The jaws of a tiny robot are pulled by a 0.4 mm cotton thread that splits into two branches. On each side of the front board an eye must catch a branch coming down from above and turn it inward.

From the board's front face, the midline and the floor:

- The eye's centre belongs 1.2 mm ahead, 7.2 mm to the side and 7.0 mm up, with its opening facing up.
- It is soldered into a 0.5 mm hole at 6.5 mm to the side, at the same height. The board is 0.8 mm thick.
- The sharper branch turns by about 120°.

Each branch normally carries up to 0.7 N. If the jaws jam and the winch stalls, it can reach 2.4 N. The thread must not slip out when slack. Dry indoor use; 24 eyes a year.

Cotton wears on edges, so the thread should meet only round, smooth wire. I bend the eye from 0.4 mm nickel silver, which solders without plating.

A straight leg passes through the board and 1.2 mm beyond it. The ring follows in two strokes of 145° at 0.7 mm radius. Its opening is 1.0 mm, more than twice the thread's diameter. The end stops about 0.2 mm from the leg, so a 0.4 mm thread can't slip out and is threaded through at assembly. The ring stays 0.3 mm clear of the board.

Above and below the eye the thread leads back toward the board, so it slides about 0.4 mm along the leg and rubs on the wire's end. A square end would meet it with a sharp edge, so the end is rounded to a 0.1 mm radius and polished before the ring is bent.

At 0.7 N a 120° turn loads the eye with 1.2 N. The thread settles 0.8 mm from the board, so that is 1.0 N·mm, or about 160 MPa at the board. A stalled jam would raise it to about 550 MPa before friction, and the eye could bend. I accept that, because it can be bent back, but the winch should be switched off after a time limit.

The model, in CadQuery:

```python
"""Thread eye. The origin is the leg's end, flush with the board's back face; +x points ahead and +y away from the midline."""

import math

import cadquery as cq

PIN_D = 0.4
EYE_R = 0.7
EYE_REACH = 2.0
EYE_BEND = 290
END_R = 0.1  # the thread rubs on the free end, which is polished too


def eye_point(angle):
    """A point on the eye's centre line, after a bend of so many degrees."""
    a = math.radians(angle)
    return EYE_REACH + EYE_R * math.sin(a), EYE_R - EYE_R * math.cos(a)


path = (
    cq.Workplane("XY")
    .lineTo(EYE_REACH, 0)
    .threePointArc(eye_point(EYE_BEND / 2), eye_point(EYE_BEND))
)
wire = cq.Workplane("YZ").circle(PIN_D / 2).sweep(path)

result = wire.faces("%PLANE").faces(">X").edges().fillet(END_R)
```
